- Hinge between a folding handle and the spindle that it turns.
- Datum: the outer face of one cheek of the handle's fork.
- Fork: zinc, chromed, 23 mm over both cheeks, with an 11.3 mm gap in the middle and 5 mm holes before plating.
- Spindle head in the gap: steel, 11 mm thick, 5 mm hole before plating.
- The handle must swing freely; a squeezed fork would bind on the spindle.
- A sprung ring lies 6 mm from the hole's centre, under the fork.
- Loads: spring pull up to 94 N; 8 N m of twist about the spindle.
- Both ends can be seen and get wet.
- It must not work loose on a vehicle or come out with hand tools.
- 50,000 a year.

The pin must be permanent, yet fastening it must not close the fork. I use a semi-tubular pin, cold headed from 304 stainless wire and polished. One end has a domed head 7 mm across and 1.2 mm high. The other is hollow, 3.7 mm in bore and reaching 1.4 mm into the cheek, and its thin wall is rolled over to 7 mm.

The shank is 23.1 mm long under the head, so the roll stops 0.1 mm short of the cheek and the fork takes no setting load. Both ends stay 2.5 mm clear of the sprung ring.

The 4.9 mm diameter turns freely in plated 5 mm holes. If the pin alone carried the twist, each cheek would push with 8 N m / 17 mm = 470 N, which is 25 MPa in shear. The hollow part lies in the outer end of the cheek, away from the shear planes at the spindle.

The model, in CadQuery:

```python
"""Pivot pin."""

import math

import cadquery as cq

FORK_W = 23
BREAK_R = 0.5
PIN_HEAD = (7, 1.2)
PIN_D = 4.9
PIN_BORE = (3.7, 1.5)  # its tail is hollow, to this depth from the roll's inner face
PIN_ROLL = 0.6  # thickness of the rolled tail
PIN_PLAY = 0.1  # the roll stops short of the cheek, so that setting doesn't close the fork


def dome(d, height):
    radius = ((d / 2) ** 2 + height**2) / (2 * height)
    a = math.atan2(height, d / 2)  # half the angle of the arc
    middle = (radius * math.sin(a), height - radius + radius * math.cos(a))
    return (
        cq.Workplane("XZ")
        .moveTo(0, 0)
        .lineTo(d / 2, 0)
        .threePointArc(middle, (0, height))
        .close()
        .revolve(360, (0, 0), (0, 1))
    )


head = dome(*PIN_HEAD)
shank = cq.Workplane("XY").circle(PIN_D / 2).extrude(-FORK_W - PIN_PLAY)

# semi-tubular: the hollow tail is rolled over
tail = cq.Workplane("XY", origin=(0, 0, -FORK_W - PIN_PLAY))
roll = tail.circle(PIN_HEAD[0] / 2).extrude(-PIN_ROLL)
bore = tail.circle(PIN_BORE[0] / 2).extrude(PIN_BORE[1], both=True)

pin = head.union(shank).union(roll).cut(bore)
pin = pin.faces("<Z").edges().fillet(BREAK_R)

result = pin
```
